An M5 screw with a 7 mm head clamps a stop through a curved slot in a die-cast aluminium floor, and this piece carries the head across the slot. The slot is up to 5.5 mm wide on a 14 mm radius, the screw pulls 3.5 kN, and the piece must slide along with it when the stop is reset. Around it are a recess wall at 18 mm radius with a 0.4 mm fillet at the floor, a turning boss of 13.5 mm diameter, and a second such screw that can come within 48°; there are 4.5 mm for the head and 2 mm for this piece below the rim, and 6,000 are used a year.

Beyond a 5.5 mm slot a 7 mm head has only 0.75 mm to stand on at each side, and it would sink into the aluminium. The plate takes the head on its full ring of π/4 × (7² − 5.3²) = 16.4 mm², at 213 MPa, and passes the load to the floor on both sides of the slot. Mild steel would bear that pressure, but not the bending across the slot. Half the pull, 1,750 N, acts on average 1.97 mm from the slot's middle and is borne at its edge, 2.75 mm out, which makes 1,750 × 0.78 = 1,365 N mm. Beside the hole, 10.5 − 5.3 = 5.2 mm of plate carries this at 1,365 / (5.2 × 1.5² / 6) = 700 MPa. Mild steel yields at about 235 MPa and hardened spring steel above 1,000 MPa, so I use 1.5 mm spring steel, hardened.

The outline is a ring segment that follows the recess. Its outer radius of 17.6 mm ends where the floor's fillet begins, so the plate lies flat. The inner radius of 10 mm clears the boss. An arc of 43° gives a long bearing and leaves 5° to the second plate at its closest.

It is a flat shape, so laser cutting makes it without a tool. It is then zinc plated, and baked because hard steel can turn brittle in plating.

CAD program (CadQuery, mm):

```python
"""Block retainer. A curved plate that bridges the slot under the screw's head."""

from math import cos, radians, sin
import cadquery as cq

M2_5, M4, M5 = 2.5, 4, 5
CLEARANCE_HOLE = {M2_5: 2.8, M4: 4.3, M5: 5.3}
SLOT_R = 14
PLATE_R_IN, PLATE_R_OUT, PLATE_T, PLATE_ARC = 10, 17.6, 1.5, 43  # block retainer, thick enough to bridge the slot under the head
PLATE_CORNER = 0.5


def polar(r, angle):
    return r * cos(radians(angle)), r * sin(radians(angle))


plate = (
    cq.Workplane("XY")
    .moveTo(*polar(PLATE_R_IN, -PLATE_ARC / 2))
    .lineTo(*polar(PLATE_R_OUT, -PLATE_ARC / 2))
    .threePointArc((PLATE_R_OUT, 0), polar(PLATE_R_OUT, PLATE_ARC / 2))
    .lineTo(*polar(PLATE_R_IN, PLATE_ARC / 2))
    .threePointArc((PLATE_R_IN, 0), polar(PLATE_R_IN, -PLATE_ARC / 2))
    .close()
    .extrude(PLATE_T)
    .edges("|Z")
    .fillet(PLATE_CORNER)
    .faces(">Z")
    .workplane(origin=(SLOT_R, 0, PLATE_T))
    .hole(CLEARANCE_HOLE[M5])
)

result = plate
```
